Greasy parts up to 20 kg are washed on this shelf, which must let detergent and grit fall through and lift out by hand for cleaning. It lies in a tub 464 mm wide inside, with corners of 58 mm radius, on front and rear ledges 420 mm apart that run from 300 mm left to 120 mm right of the tub's centre, 139 mm above the floor; its left end stands 20 mm lower on a seat between the left wall, 356 mm from the centre, and a 12 mm high lip 8.5 mm from that wall. A basket with 10 mm feet stands on it, the liquid below is 117 mm deep, and we need 20,000 a year.

The shelf is 1.5 mm DC01 steel, perforated and blanked in one stroke. With 200 N spread over the 420 mm span, bending through a row of holes is 10,500 N mm over 155 mm³, or 68 MPa. The same load on a line across the middle doubles that to about 136 MPa, close to yield, and is to be tested. The sag is then about 11 mm, half of the 22 mm above the liquid.

Both ends are turned down 20 mm. They stiffen the shelf along its span, so that it sags less than the flat sheet reckoned above, and the left one stands on the low seat, where the lip keeps the shelf from sliding.

The holes are 6 mm wide, 40 mm apart. They pass liquid and grit, but are too small for the basket's feet.

At 460 mm wide the shelf has 2 mm to spare at each wall and still bears 20 mm on each ledge. Its 50 mm corners clear those of the tub. It is powder coated and simply laid in.

CAD program (CadQuery, mm):

```python
"""Work shelf, the way up it lies in the tub, with x to the right.

The origin is the middle of the sheet's underside, 112 mm left of the tub's centre and 139 mm above its floor.
"""

import cadquery as cq

TRAY_T = 1.5
TRAY_L = 480
TRAY_W = 460
TRAY_H = 20
TRAY_R = 50
TRAY_HOLE, TRAY_PITCH, TRAY_HOLES = 6, 40, (11, 10)


def block(length, width, height, radius):
    """A block standing on the lower edge of the flanges, its top edges along y rounded."""
    return (
        cq.Workplane("XY", origin=(0, 0, -TRAY_H))
        .box(length, width, height, centered=(True, True, False))
        .edges("|Y and >Z")
        .fillet(radius)
    )


flange = TRAY_W - 2 * TRAY_R
channel = block(TRAY_L, flange, TRAY_H + TRAY_T, 2 * TRAY_T).cut(
    block(TRAY_L - 2 * TRAY_T, flange, TRAY_H, TRAY_T)
)

plate = (
    cq.Workplane("XY")
    .rect(TRAY_L - 6 * TRAY_T, TRAY_W)
    .extrude(TRAY_T)
    .edges("|Z")
    .fillet(TRAY_R)
)

result = (
    channel.union(plate)
    .faces(">Z")
    .workplane(origin=(0, 0, 0))
    .rarray(TRAY_PITCH, TRAY_PITCH, *TRAY_HOLES)
    .hole(TRAY_HOLE)
)
```
